- Bright trim on the flank of a robot's base. It should look like several fitted facets but be handled as one piece.
- Datum: middle of the flat flank; u toward the front, v above the floor.
- Fixings: M4 threads behind the flank at (−100, 147), (100, 147) and (100, 74).
- Trim in front has its edge through (140.8, 178), (140.8, 115) and (168.8, 74). Trim behind has its edge through (−112.2, 159), (−112.2, 118) and (−75.2, 85). Leave a visible joint of 2 to 3 mm.
- Two green inlays, 66 mm long, 6 deep and 2 thick with 45° ends, lie flush in its edge.
- The opposite flank is the mirror image.
- Knocks from luggage; indoor cleaning.
- 120 a year, for both flanks together.

Nothing here needs a bend, so the trim is a flat 2 mm plate, laser-cut from brushed 5052-H32 and anodised. Two millimetres also brings it flush with the inlays.

Being flat, one plate serves both flanks: on the opposite side its other face looks outward, which gives the mirrored outline. Both faces therefore need the finish.

The outline follows the neighbouring trim, with joints of 2.2 mm behind and 2.3 to 2.9 mm in front. Branching slits, 2 mm wide, repeat those joints inside the plate and divide it into facets. They stop roughly 4 to 7 mm short of the edge, so the plate stays whole and needs only three screws.

The inlays lie in notches that are about 0.3 mm larger all round. One is in the upper edge and one in the lower.

The part in CadQuery (millimetres):

```python
"""Base side plate, as fitted on the left flank. The origin is on the floor under the base's middle: u runs toward -y, v is z, and the outer face lies at x = -254."""

import math
from itertools import pairwise
import cadquery as cq

SKIN = 2  # painted covers and bright plates
SEAM = 2  # slits in the bright plates, one thickness wide
SLIVER_W, SLIVERS = 6, {"Long sliver": 66}
CLEAR = {4: 4.5}  # clearance holes, ISO 273
BASE_X = 252

outline = [(-110, 159), (-110, 119), (-73, 86), (-1, 86), (31, 48), (97, 48), (125, 70), (166, 73), (138, 115), (138, 178), (29, 178), (-11, 159)]
screws = [(-100, 147), (100, 147), (100, 74)]
seams = [[(-7, 154), (21, 128), (3, 93)], [(21, 128), (66, 128), (92, 113), (133, 114)]]
slivers = [("Long sliver", (101, 178), -1), ("Long sliver", (-37, 86), 1)]  # the last value is the way into the plate, along v

# The wall seen from outside: v is the height
wall = cq.Plane(origin=(-BASE_X - SKIN, 0, 0), xDir=(0, -1, 0), normal=(-1, 0, 0))


def sliver_outline(length, more=0):
    half = [(length / 2 + 3 * more, -2 * more), (length / 2 - SLIVER_W + more / 2, SLIVER_W + more / 2)]
    return [*half, *[(-u, v) for u, v in reversed(half)]]


result = cq.Workplane(wall).polyline(outline).close().extrude(-SKIN)

for line in seams:
    for a, b in pairwise(line):
        slit = (
            cq.Workplane(wall)
            .pushPoints([((a[0] + b[0]) / 2, (a[1] + b[1]) / 2)])
            .slot2D(math.dist(a, b) + SEAM, SEAM, math.degrees(math.atan2(b[1] - a[1], b[0] - a[0])))
            .extrude(-SKIN)
        )
        result = result.cut(slit)

for name, (u, v), way in slivers:
    points = [(u + du, v + way * dv) for du, dv in sliver_outline(SLIVERS[name], 0.5)]
    result = result.cut(cq.Workplane(wall).polyline(points).close().extrude(-SKIN))

holes = cq.Workplane(wall).pushPoints(screws).circle(CLEAR[4] / 2).extrude(SKIN + 1, both=True)
result = result.cut(holes)
```
